In a screw clamp for 10 mm² flexible cable, the screw must not grind on the strands, and the clamp must open by itself when the screw is undone.

Neighbours, measured from the screw's axis:
- A steel cage, 12 long, with a window 5.6 wide and 9.1 high running through it lengthwise.
- A copper bar, 1.2 thick, on the window's floor. The cable lies on it, and the opening needed is 7.
- An M4 x 12 screw in the cage's roof, with a head 7 across and 2.6 high, tightened to 1.2 N·m.
- A screwdriver hole, 4.6 across, above the head.
- The cable's funnel, which ends 7.7 in front of the axis.

Dry cabinet air. 7,500 a year.

The part has two jobs, pressing and lifting, and one bent strip does both. It is stamped and folded from 0.8 mm DC01 in a progressive die, then zinc plated. Inside bend radii are one thickness.

The lower leg is 5.4 wide and fills the window but for 0.1 mm at each side, so no strand slips past it. It runs the cage's full length. The screw's tip turns on it and presses with about 1.2 / (0.2 × 0.004) = 1,500 N.

The strip then climbs the front of the cage, where its outer face at 7.6 just clears the funnel. At the top it folds back over the rim of the screw's head with 0.1 mm of play, so the rising head takes the plate along. This arm ends 2.3 from the axis, at the edge of the screwdriver hole, and still covers 1.2 mm of the head. The height over all is 16.3.

CAD program (FreeCAD, mm):

```python
"""Large pressure plate."""

import FreeCAD as App
import Part
from FreeCAD import Vector


class LARGE:
    hole = 4.6
    cage = (12, 9, 15)
    width = 5.4
    plate = 0.8
    shank = 12
    head = (7, 2.6)


PLAY = 0.1


def plate_height(t):
    return 2 * t.plate + t.shank + t.head[1] + PLAY


def plate_line(t):
    """Corners of a pressure plate's middle line, in x and z: through the window, up the cage's front, over the rim of the screw's head."""
    back, low, high = t.cage[0] / 2 + 1.5 * t.plate, t.plate / 2, plate_height(t) - t.plate / 2
    return [(-t.cage[0] / 2, low), (back, low), (back, high), (t.hole / 2, high)]


def bend(shape, x, radius):
    """Round the edges that run across the plate at x."""
    edges = [e for e in shape.Edges
             if abs(e.CenterOfMass.x - x) < 1e-4 and abs(e.CenterOfMass.y) < 1e-4]
    return shape.makeFillet(radius, edges)


t = LARGE

(start, low), (back, _), (_, high), (end, _) = plate_line(t)
half = t.plate / 2
outline = [
    (start, low - half), (back + half, low - half), (back + half, high + half), (end, high + half),
    (end, high - half), (back - half, high - half), (back - half, low + half), (start, low + half),
]
points = [Vector(x, -t.width / 2, z) for x, z in outline]
stirrup = Part.Face(Part.makePolygon(points + points[:1])).extrude(Vector(0, t.width, 0))

# the middle line bends with a radius of 1.5 * plate
stirrup = bend(stirrup, back - half, 1.5 * t.plate - half)
stirrup = bend(stirrup, back + half, 1.5 * t.plate + half)

result = stirrup
Part.show(result)
```
